A camera lift is moved by a nut on this screw. Datum is the point below the lift's shaft; "ahead" is toward the motor.

- Nut: bronze, Tr 14 x 3, 26 mm long. Its middle travels from 19.9 mm ahead to 11.3 mm behind.
- Front bearing: angular contact, 15 x 32 x 9, from 51 to 42 mm ahead.
- Rear bearing: angular contact, 10 x 30 x 9, from 26 to 35 mm behind, with a shim of about 1 mm before it.
- Motor shaft: 8 mm, reaching 14 mm into the screw's front end. Its 3 mm key stands 1.2 mm proud and bears over 9 mm.
- Housing: bored 30.6 mm round the screw behind the front bearing, and 25 mm behind the rear one.

Raising the head takes 0.7 kN. A knock puts 5.6 kN along the screw at standstill, and it must not turn. The motor gives 3 N m, 4 at its peak, and has a brake. Greased and dry; 60 a year.

The 5.6 kN knock must end in the bearings, so the screw is one piece of 42CrMo4 with a 19 mm collar behind the front bearing and the thread's own end against the rear shim. The lead angle is 4.4°, half the friction angle at 0.15. Greased bronze can fall to 0.1, or 5.7°, and the load still can't turn it. Below 0.074 it could, and a knock may shake the friction that low, so the motor's brake must be on at standstill.

I turn and thread it against a centre and grind the bearing seats. Between collar and thread a neck of 10.4 mm, just below the thread's root, lets the tool run out and the nut run over it at the end of its travel. It bears 5,600 / 85 = 66 MPa. Two places that take the thrust are weaker. Ahead, the motor shaft's bore ends in the collar, 1.8 mm from the neck's corner: a cone of 51 mm², so 5,600 / 51 = 110 MPa. Behind, the thread is cut off square at the shim, and its last turn, which tapers from 1.95 mm to nothing, hangs on 21 mm² of root: 5,600 / 21 = 267 MPa in shear. So the steel must be hardened and tempered: with a yield of 650 MPa it bears 375 in shear. The turn's thin tail can still crush under such a knock, so the end play is checked after one.

The motor's shaft enters a reamed 8.02 mm bore. Its keyway is slotted into a 4 mm cross hole in one side of the collar, because a blind keyway needs somewhere for the tool to run out. At 4 N m the key bears 1,000 N on 10.8 mm², or 93 MPa.

The model, in FreeCAD:

```python
"""Lead screw. The brief's datum is the origin; z runs along the screw, away from the motor, so that "ahead" is -z."""

import math
import FreeCAD as App
import Part
from FreeCAD import Vector

UP = Vector(0, 0, 1)
DRILL_POINT = 140
LEAD_IN = 0.4


def revolved(points):
    """A turned piece from the (radius, z) corners of its half section."""
    corners = [Vector(r, 0, z) for r, z in points]
    return Part.Face(Part.makePolygon(corners + corners[:1])).revolve(Vector(0, 0, 0), UP, 360)


def reamed_bore(d, core_d, depth, core_depth, z):
    """A reamed blind hole. Its mouth lies at z; it runs up +z."""
    r, core = d / 2, core_d / 2
    return revolved([(0, z), (r + LEAD_IN, z), (r, z + LEAD_IN), (r, z + depth), (core, z + depth), (core, z + core_depth),
                     (0, z + core_depth + core / math.tan(math.radians(DRILL_POINT / 2)))])


SCREW_FRONT = -51
SCREW_REAR = 35
COLLAR_R = 9.5
COLLAR_END = -34.5
THREAD_FROM = -30
THREAD_TO = 25
LEAD = 3
FLANKS_ANGLE = 30
SCREW_TIP = 7
SCREW_ROOT = 5.25
SCREW_LAND = 1.05
FRONT_BEARING = (15, 32, 9)
SCREW_SEATS, SCREW_NECK, COLLAR_Z = (7.506, 5.005), 5.2, SCREW_FRONT + FRONT_BEARING[2]
SCREW_KEYWAY, RUN_OUT_Z = (3, 5.4), COLLAR_Z + 3.5  # for the key of the motor's shaft, DIN 6885; the slotting tool runs out in a cross hole
SCREW_SECTION = [(0, SCREW_FRONT), (7.1, SCREW_FRONT), (SCREW_SEATS[0], SCREW_FRONT + 0.4), (SCREW_SEATS[0], COLLAR_Z), (COLLAR_R, COLLAR_Z), (COLLAR_R, COLLAR_END), (SCREW_NECK, COLLAR_END), (SCREW_NECK, THREAD_FROM),
                 (SCREW_SEATS[1], THREAD_TO), (SCREW_SEATS[1], SCREW_REAR - 0.4), (4.6, SCREW_REAR), (0, SCREW_REAR)]


def helix_turns(root, tip, land, start, end):
    """A trapezoidal groove, turn by turn, that is land wide at the radius root."""
    mouth = tip + math.copysign(0.3, tip - root)
    half = land / 2 + abs(mouth - root) * math.tan(math.radians(FLANKS_ANGLE / 2))
    corners = [(root, -land / 2), (mouth, -half), (mouth, half), (root, land / 2)]
    gap = Part.Face(Part.makePolygon([Vector(r, 0, z) for r, z in corners + corners[:1]]))

    # each corner of the gap runs along its own helix, with ruled faces between them
    helices = [Part.makeHelix(LEAD, LEAD, r).translated(Vector(0, 0, z)).Edges[0] for r, z in corners]
    sides = [Part.makeRuledSurface(a, b) for a, b in zip(helices, helices[1:] + helices[:1])]
    skin = Part.makeCompound(sides + [gap, gap.translated(Vector(0, 0, LEAD))])
    skin.sewShape()
    turn = Part.makeSolid(skin)
    for k in range(math.floor((start - half) / LEAD), math.ceil((end + half) / LEAD)):
        yield turn.translated(Vector(0, 0, k * LEAD))


thread = Part.makeCylinder(SCREW_TIP, THREAD_TO - THREAD_FROM)
thread.Placement = App.Placement(Vector(0, 0, THREAD_FROM), App.Rotation(UP, 90))
for turn in helix_turns(SCREW_ROOT, SCREW_TIP, SCREW_LAND, THREAD_FROM, THREAD_TO):
    thread = thread.cut(turn)

spindle = revolved(SCREW_SECTION)
spindle = spindle.cut(reamed_bore(8.02, 7.8, 14.5, 15.3, SCREW_FRONT))

# the cross hole, from the collar's +x side into the bore
cross_hole = Part.makeCylinder(2, 7)
cross_hole.Placement = App.Placement(Vector(COLLAR_R - 7, 0, RUN_OUT_Z), App.Rotation(Vector(1, 1, 1), 120))
spindle = spindle.cut(cross_hole)

# a slotted keyway on the +x side of the bore
width, reach = SCREW_KEYWAY
spindle = spindle.cut(Part.makeBox(reach, width, RUN_OUT_Z - SCREW_FRONT, Vector(0, -width / 2, SCREW_FRONT)))

result = spindle.fuse(thread)
Part.show(result)
```
